The back of a wrist reducer must be closed, and the end of its input shaft supported. The cover rides near the end of a robot arm, 1.9 m from the shoulder, so it should be light. Heights are from the rear face of the reducer's flange.

- Flange: 164 mm across, with twelve M6 screws on a 150 mm circle that also pass through the cover.
- Collar: 128 mm across and 17 mm high, with a 3 mm thick O-ring in a groove at 9 mm, out of which it stands 0.5 mm.
- The reducer's inner part turns against the cover, up to 17 mm high.
- Shaft: ends at 27 mm in a 12 x 28 x 8 mm bearing, from 19 to 27. The load is small, but the bearing must float endwise.
- Grease fills the inside, which needs a vent for an M10x1 taper plug.
- 600 a year.

Every surface that matters here is round and on one axis, so the cover is turned from 6061 bar in aluminium for its low mass, and then drilled in a jig and painted.

The 128 mm bore slides over the collar and squeezes the O-ring, so the flange face needs no gasket. A plain 0.5 mm chamfer at the bore's mouth would be no wider than the O-ring stands out, and its edge could cut the ring. The mouth therefore has a lead-in at 20 degrees to the axis that opens it to 130 mm, 0.5 mm clear of the ring all round. It ends 2.7 mm up, well short of the ring at 9 mm. A 10 mm rim takes the twelve screws through 6.6 mm holes. Above it the wall steps in to 137 mm, which leaves 1.5 mm beside the screw heads.

The floor lies at 19 mm, 2 mm clear of the turning part. A 28 mm pocket in it takes the bearing and is 0.3 mm deeper than the bearing is wide, which gives the float. The crown is 33 mm high and leaves 4.7 mm of metal behind the pocket. The vent goes through the crown, 36 mm off centre and clear of the bearing.

The model, in CadQuery:

```python
"""Bend cover."""

import math
import cadquery as cq

EDGE = 0.5
CLEAR = {6: 6.6}

FLANGE, END, REAR, CASE_BOLTS = 164, 48, 128, (12, 150, 6, 15)  # cycloidal reducer RV-42N size
B6001_OUTSIDE, B6001_WIDTH = 28, 8
TAPER_THREAD, TAPER_PITCH, TAPER_LENGTH = 10, 1, 8  # DIN 906 M10x1, which lies under the surface

HEAD_Y = 54
CROWN_SEATS = (39, 121)
BEND_COVER_RIM, BEND_COVER_H, TAIL_PLAY = 10, 33, 0.3
RING_LEAD, RING_LEAD_ANGLE = 1, 20  # the bore's mouth opens so far all round, at this angle to the axis, so that it doesn't cut the O-ring


def tail_pocket(z):
    """The floor of the pocket in which the shaft's bearing floats, outlined from the middle outward; the bearing begins at z"""
    step, r = z + B6001_WIDTH + TAIL_PLAY, B6001_OUTSIDE / 2
    return [(0, step + 1), (r - 2, step + 1), (r - 2, step + 0.2), (r - 2 + 0.2, step), (r, step)]


BEND_COVER_FLOOR = CROWN_SEATS[1] - HEAD_Y - END
bore_r, flange_r, pocket_r = REAR / 2, FLANGE / 2, B6001_OUTSIDE / 2
BEND_COVER = [
    (bore_r, RING_LEAD / math.tan(math.radians(RING_LEAD_ANGLE))),
    (bore_r + RING_LEAD, 0),
    (flange_r - EDGE, 0),
    (flange_r, EDGE),
    (flange_r, BEND_COVER_RIM - 1),
    (flange_r - 1, BEND_COVER_RIM),
    (68.5, BEND_COVER_RIM),
    (68.5, 21),
    (52, BEND_COVER_H),
    (0, BEND_COVER_H),
    *tail_pocket(BEND_COVER_FLOOR),
    (pocket_r, BEND_COVER_FLOOR + EDGE),
    (pocket_r + EDGE, BEND_COVER_FLOOR),
    (58, BEND_COVER_FLOOR),
    (bore_r, 17.5),
]

count, pcd, bolt, start = CASE_BOLTS

result = (
    cq.Workplane("XZ")
    .polyline(BEND_COVER)
    .close()
    .revolve(360, (0, 0), (0, 1))
    # case bolts
    .copyWorkplane(cq.Workplane("XY", origin=(0, 0, BEND_COVER_RIM)))
    .polarArray(pcd / 2, start, 360, count)
    .hole(CLEAR[bolt], BEND_COVER_RIM + 3)
    # A grease port for a taper plug; its thread is plain, at the major diameter.
    .copyWorkplane(cq.Workplane("XY", origin=(0, -36, BEND_COVER_H)))
    .cboreHole(TAPER_THREAD - TAPER_PITCH, TAPER_THREAD, TAPER_LENGTH + 3, 19)
)
```
